Behind each headlamp opening in a drone's canopy goes a surround that holds the lamp and closes the gap round it. The opening is a pointed shape, 62 × 26 mm before its corners are rounded to 3 mm and 59.3 mm long after, in a flat part of the 2.2 mm plastic wall, and the surround seats against the wall's inner face. The 10 g lamp has a 46 × 19 mm flange and a 40 × 13 mm lens that stands 5.8 mm proud of it. Both have the opening's pointed shape and are measured before rounding, with 2 mm corners on the flange and 1.5 mm on the lens; the lens should sit back from the opening, out of the way of knocks. Sun, spray and washing are constant, and 600 are made in a year.

The surround is a shallow cup with a rim, seen from outside and always in the sun. I injection mould it in ASA, which keeps its colour outdoors. The tool is small and has no slides.

- **Rim:** 4 mm wide all round the opening and 1.8 mm thick, a flat band to bond to the canopy's inner face.
- **Cup:** its mouth matches the 62 × 26 mm opening, and it is 7 mm deep. Its walls slope by 12°, so it leaves the mould easily.
- **Floor:** 1.8 mm thick, with a hole that locates the lens. The hole is the lens's outline offset by 0.2 mm all round, so it is 13.4 mm high and 38.4 mm long between its rounded points. The lens's shape merely scaled up, to 40.2 × 13.2 mm before rounding, would leave 0.1 mm at the top and bottom edges but only 0.05 mm at the longer slanting sides, next to the points. Moulding scatter can use that up, and the lens would then jam. The lamp's flange closes the hole from behind.

The lens comes 5.8 - 1.8 = 4 mm through the floor, so it stays 3 mm below the rim's face. Corners have 0.8 mm fillets to ease the flow and avoid cracks.

CAD program (build123d, mm):

```python
"""Lamp bezel. The sunk surround of a headlamp. Its rim's face lies on z = 0, and its cup points up."""

from build123d import *

MOULD_R = 0.8  # inside corners of the small mouldings
EYE_L = 62
EYE_H = 26
EYE_DEPTH = 7
BEZEL_RIM = 4
BEZEL_WALL = 1.8
HEADLAMP_L, HEADLAMP_H = 40, 13
LENS_GAP = 0.2  # all round the lens, so that moulding scatter can't jam it


def outline(corners, inset=0, radius=0):
    """The face within some corners, drawn in all round and with its corners rounded."""
    area = sum(a[0] * b[1] - a[1] * b[0] for a, b in zip(corners, [*corners[1:], corners[0]]))
    with BuildSketch() as sketch:
        Polygon(*(corners if area > 0 else corners[::-1]), align=None)
        if inset:
            offset(amount=-inset, kind=Kind.INTERSECTION)
        if radius:
            fillet(sketch.vertices(), radius)
    return sketch.face()


def eye_outline(length, high, radius):
    """The pointed shape of a headlamp."""
    a, b = length / 2, high / 2
    return outline([(a, b * 0.45), (a * 0.62, b), (-a * 0.62, b), (-a, b * 0.45), (-a * 0.55, -b), (a * 0.55, -b)], radius=radius)


with BuildPart() as bezel:
    with BuildSketch():
        offset(eye_outline(EYE_L, EYE_H, 3), BEZEL_RIM)
    extrude(amount=BEZEL_WALL, taper=2)
    with BuildSketch():
        offset(eye_outline(EYE_L, EYE_H, 3), BEZEL_WALL)
    extrude(amount=EYE_DEPTH + BEZEL_WALL, taper=12)
    fillet(bezel.edges(Select.NEW), MOULD_R)
    extrude(eye_outline(EYE_L, EYE_H, 3), EYE_DEPTH, dir=(0, 0, 1), taper=12, mode=Mode.SUBTRACT)
    fillet(bezel.edges(Select.LAST).group_by(Axis.Z)[-1], MOULD_R)
    with BuildSketch():
        offset(eye_outline(HEADLAMP_L, HEADLAMP_H, 1.5), LENS_GAP)
    extrude(amount=EYE_DEPTH + BEZEL_WALL, mode=Mode.SUBTRACT)

result = bezel.part
```
